Two straight runners, one each side, guard the underside of a 10 kg underwater vehicle and its thrusters; 400 are needed a year. Each runner spans 293 mm between two end fittings, whose oval plugs, 21.9 by 11.9 mm with 5.5 mm corners, are bonded 22 mm deep into it. Through its flat faces pass two 5.8 mm screw sleeves, 5.5 and 14.5 mm from the front end, and a 3 mm pin 12 mm from the rear end. If the vehicle is set down on a stone, one runner must bear the whole 98 N at mid-span. It works on wet concrete and in sea water to 100 m.

The end plugs set the inside at 22 by 12 mm. A phenolic laminate tube with a 1.5 mm wall around that, 25 by 15 outside, doesn't corrode and needs only sawing and drilling in a jig.

With all the weight at mid-span the moment is 98 × 293/4 = 7.2 N·m. On a section modulus of about 380 mm³ that is 19 MPa, well below the roughly 100 MPa such laminate bears in bending. Knocks on concrete remain to be tested.

Two 4.5 mm holes through both flat faces, 95 and 235 mm from the front, let water in and out, so depth pressure never acts on the wall. They stay clear of mid-span and of the bonded ends. The front sleeve hole leaves only 2.5 mm to the tube's end; the bonded plug backs it there.

The part in CadQuery (millimetres):

```python
"""Lower rail. x runs aft from the vehicle's middle: the front end is at -155, the rear end at 138."""

import cadquery as cq

SIDES = (1, -1)  # port, starboard; or upper, lower
RAIL = (25, 15, 7)  # width, height, corner
RAIL_WALL = 1.5
RAIL_ENDS = {1: (-134, 165), -1: (-155, 138)}
CROSS_PINS = {1: RAIL_ENDS[1][0] + 12, -1: RAIL_ENDS[-1][1] - 12}
FLOOD_HOLES = (-60, 80)  # in the lower rails
CRUSH_D = 6
STRUT_Y = {1: (-38, 155), -1: (-145, 219)}
STRUT_PITCH = 9


def rail_holes(level):
    """Each hole's place along the rail (x) and its diameter."""
    start, end = RAIL_ENDS[level]
    return [(CROSS_PINS[level], 3), *((y, 4.5) for y in FLOOD_HOLES if level < 0),
            *((y + k * STRUT_PITCH / 2, 4.5 if y == STRUT_Y[1][0] else CRUSH_D) for y in STRUT_Y[level] if start < y < end for k in SIDES)]


level = -1

start, end = RAIL_ENDS[level]
width, height, corner = RAIL
bore = (
    cq.Workplane("YZ").workplane(offset=start)
    .rect(width - 2 * RAIL_WALL, height - 2 * RAIL_WALL)
    .extrude(end - start)
    .edges("|X").fillet(corner - RAIL_WALL)
)
tube = (
    cq.Workplane("YZ").workplane(offset=start)
    .rect(width, height)
    .extrude(end - start)
    .edges("|X").fillet(corner)
    .cut(bore)
)
for y, d in rail_holes(level):
    tube = tube.cut(cq.Workplane("XY").center(y, 0).circle(d / 2).extrude(height, both=True))

result = tube
```
